Under the belly of an underwater drone, this duct surrounds the propeller that makes it dive and rise, and carries that propeller's motor. Taking the belly as z = 0 and the propeller's axis as centre, the belly has a water mouth 76 mm across and four M3 threads, 5.6 mm deep, on a 95 mm circle at 45°; the propeller sweeps 73.7 mm across at z = -35 mm, and its motor hangs on a hollow strut 10 mm across along +x at z = -8 mm, which ends at x = 42.5 mm, has a flat on top 4.3 mm from its axis, and takes in a 6 mm cable at that end. A tether clamp stands from x = -43 mm outward, a camera drum, 86 mm across where it comes nearest, lies along x with its axis at y = -84 mm and z = -59.5 mm, the thrust is 18 N down and 14 N up in fresh or sea water, and one is needed for each of 150 drones a year.

The bore continues the 76 mm mouth and leaves 1.1 mm at the blade tips. The wall tapers from 4.5 mm at the belly to 1.7 mm at the flared free end, which so clears the camera drum by 1.7 mm, and the top's 42.5 mm radius clears the tether clamp by 0.5 mm. Four ears, 5.6 mm thick, take M3 × 10 screws, which then reach 4.4 mm into the belly.

A block 16 mm wide holds the strut, which is bonded into a seat 14 mm deep. Thrust bends it there with 18 N × 28.5 mm = 513 N mm. The block reaches 9.5 mm into the bore, which costs some flow but shortens that lever. The seat's flat keeps the motor from twisting, and a 7 mm hole leads the cable out.

It is printed solid in ASA, standing on the belly face, so ears and block grow from the bed. The strut's seat has a pointed roof on the side that prints last, so it needs no support.

The model, in build123d:

```python
"""Lift duct. Hangs under the belly. Here z = 0 is its free end, and the belly's face is at z = 49. A block toward +x holds the motor's strut."""

import math
from build123d import *

PLATE_T = 8
DECK_T = 6
PLATE_Z = 24                                    # underside of the frame's lower plate, from the ground
POST_L = 122
FLOOR_Z = PLATE_Z + PLATE_T
DECK_Z = FLOOR_Z + POST_L
HULL_Z = DECK_Z + DECK_T
BELLY_DROP = 24
BELLY_SCREW_R = 47.5
BELLY_Z = HULL_Z - BELLY_DROP
LIFT_Z = 115
STRUT_D, STRUT_L, STRUT_AT = 10, 35, -13
STRUT_GAP = 7.5
STRUT_FLAT = 4.3
STRUT_SEAT = 14
DUCT_BORE = 76
FOOT_W = 16
CABLE_SLOT_W = 7
LIFT_DUCT_Z, LIFT_DUCT_R = 87, 40.5
LIFT_TOP_R, LIFT_FLANGE_T, LIFT_EAR_D = 42.5, 5.6, 10
CLEAR = {2: 2.4, 2.5: 2.9, 3: 3.4, 4: 4.5, 5: 5.5}
DOWN = (Align.CENTER, Align.CENTER, Align.MAX)


def polar(r, angle):
    return r * math.cos(math.radians(angle)), r * math.sin(math.radians(angle))


def ring_of(r, count, start=0):
    return [polar(r, start + 360 * k / count) for k in range(count)]


LIFT_HOLES = ring_of(BELLY_SCREW_R, 4, 45)


def half_section(*points):
    """A closed outline of (radius, z) to revolve."""
    with BuildSketch(Plane.XZ) as section:
        Polygon(*points, align=None)
    return section.sketch


def strut_socket(depth):
    """The strut's seat with its flat toward +x and a lead-in, from z = 0 downward."""
    with BuildPart() as socket:
        with BuildSketch():
            Circle(STRUT_D / 2 + 0.1)
            split(bisect_by=Plane.YZ.offset(STRUT_FLAT + 0.1), keep=Keep.BOTTOM)
        extrude(amount=-depth)
        Cone(STRUT_FLAT, STRUT_D / 2 + 0.7, 1.2, align=DOWN)
    return socket.part


LIFT_DUCT_TOP, LIFT_STRUT_UP, LIFT_STRUT_END = BELLY_Z - LIFT_DUCT_Z, LIFT_Z - STRUT_AT - LIFT_DUCT_Z, STRUT_GAP + STRUT_L
LIFT_SOCKET = Pos(LIFT_STRUT_END, 0, LIFT_STRUT_UP) * Rot(0, -90, 0)    # floor of the strut's seat; the flat faces up

inner, top = DUCT_BORE / 2, LIFT_DUCT_TOP
with BuildPart() as duct:
    revolve(half_section((inner, top), (inner, 2), (inner + 0.8, 0), (LIFT_DUCT_R, 0), (LIFT_TOP_R, top)), Axis.Z)
    with BuildSketch(Plane.XY.offset(top)):
        with PolarLocations(BELLY_SCREW_R - LIFT_EAR_D / 2, len(LIFT_HOLES), 45):
            SlotCenterToCenter(LIFT_EAR_D, LIFT_EAR_D)
        Circle(inner + 1, mode=Mode.SUBTRACT)
        with Locations(LIFT_HOLES):
            Circle(CLEAR[3] / 2, mode=Mode.SUBTRACT)
    extrude(amount=-LIFT_FLANGE_T)
    with Locations((LIFT_STRUT_END - STRUT_SEAT, 0, top)):
        Box(STRUT_SEAT + 4, FOOT_W, top - LIFT_STRUT_UP + STRUT_D, align=(Align.MIN, Align.CENTER, Align.MAX))
    with Locations(LIFT_SOCKET * Pos(0, 0, STRUT_SEAT)):
        add(strut_socket(STRUT_SEAT), mode=Mode.SUBTRACT)
        Box(STRUT_D / 2, STRUT_D / 2, STRUT_SEAT, rotation=(0, 0, 135), align=(Align.MIN, Align.MIN, Align.MAX), mode=Mode.SUBTRACT)    # gable, to print true
        Cylinder(CABLE_SLOT_W / 2, 2 * STRUT_SEAT, align=DOWN, mode=Mode.SUBTRACT)

result = duct.part
```
